- A non-return flap inside the dust bin of a robot vacuum: air and dust come up through a slot; when the fan stops, or the bin is carried, dust must not fall back.
- Datum: the slot's centre, on a flat plastic seat that ends in a step down 11.6 mm ahead of it. The slot is 70 × 8 mm, its long side across the robot.
- Three pegs, 2.8 mm in diameter and 2 mm high, stand 8 mm ahead of the centre, at -28, 0 and 28 mm.
- Free room: 14 mm above the seat; walls 19 mm ahead.
- Up to 5 mbar lifts it. With no flow it must close by itself.
- Fine dust, hair, -10 to 45 °C, thousands of openings.
- 50,000 a year.

A flap that bends needs no hinge to clog with hair. EPDM stays supple in the cold, and a flat shape is simply cut from sheet on a steel-rule die.

The sheet is 0.3 mm thick. At 5 mbar the slot's 560 mm² gives 0.28 N, enough to bend so thin a strip wide open; at twice the thickness it would be eight times as stiff. When the flow stops, its own spring and weight lay it back.

It measures 74 × 17 mm and overlaps the slot by 2 mm at both ends and behind. In front it reaches 7 mm past the slot, as a strip to be bonded down. The seat ends 7.6 mm past the slot. A strip 1.5 mm longer would hang its last 0.9 mm over the edge unbonded, where hair can catch and peel it; this one lies wholly on the seat, 0.6 mm short of the edge. Three 3 mm holes there drop over the pegs, which place it squarely while the adhesive sets.

Raised to 60 degrees, the free part, 10 mm long, stands about 9 mm high, within the 14 mm available.

CAD program (build123d, mm):

```python
"""Inlet flap. The slot's centre on the seat, the brief's datum, lies at (0, -32, 14.2); ahead is -y, up is +z."""

from build123d import *

DRAFT = 0.6
CUT = Mode.SUBTRACT
SLOT_W = 70
SLOT_Y = -32
Z_SEAT = 12.9
BIN_WALL = 1.3
FLAP = (SLOT_W + 4, 17, 2, (0, SLOT_Y - 2.5))  # width, length, corner radius, centre; the front edge stays on the seat
FLAP_T, FLAP_HOLE, Z_FLAP, FLAP_PEGS = 0.3, 3, Z_SEAT + BIN_WALL, [(x, SLOT_Y - 8) for x in (-28, 0, 28)]


def discs(d, *spots):
    with BuildSketch() as sketch:
        with Locations(*(spots or [(0, 0)])):
            Circle(d / 2)
    return sketch.sketch


def rects(w, h, r=0, *spots):
    with BuildSketch() as sketch:
        with Locations(*(spots or [(0, 0)])):
            RectangleRounded(w, h, r) if r else Rectangle(w, h)
    return sketch.sketch


def column(sketch, z0, z1, taper=DRAFT):
    """The sketch drawn from z0 to z1, narrowing toward z1 by the draft."""
    root = Plane((0, 0, z0), z_dir=(0, 0, z1 - z0))
    solids = [Solid.extrude(face.moved(Pos(0, 0, z0)), (0, 0, z1 - z0)) for face in sketch.faces()]
    if taper:
        solids = [s.draft([f for f in s.faces() if abs(f.normal_at().Z) < 0.5], root, taper) for s in solids]
    return Part(solids)


def pad(sketch, z0, z1, taper=DRAFT, mode=Mode.ADD):
    add(column(sketch, z0, z1, taper), mode=mode)


def pocket(sketch, mouth, floor, taper=DRAFT):
    pad(sketch, mouth, floor, taper, CUT)


def bore(d, spots, z0, z1):
    pocket(discs(d, *spots), z0, z1, 0)


with BuildPart() as flap:
    pad(rects(*FLAP), Z_FLAP, Z_FLAP + FLAP_T, 0)
    bore(FLAP_HOLE, FLAP_PEGS, Z_FLAP, Z_FLAP + FLAP_T)

result = flap.part
```
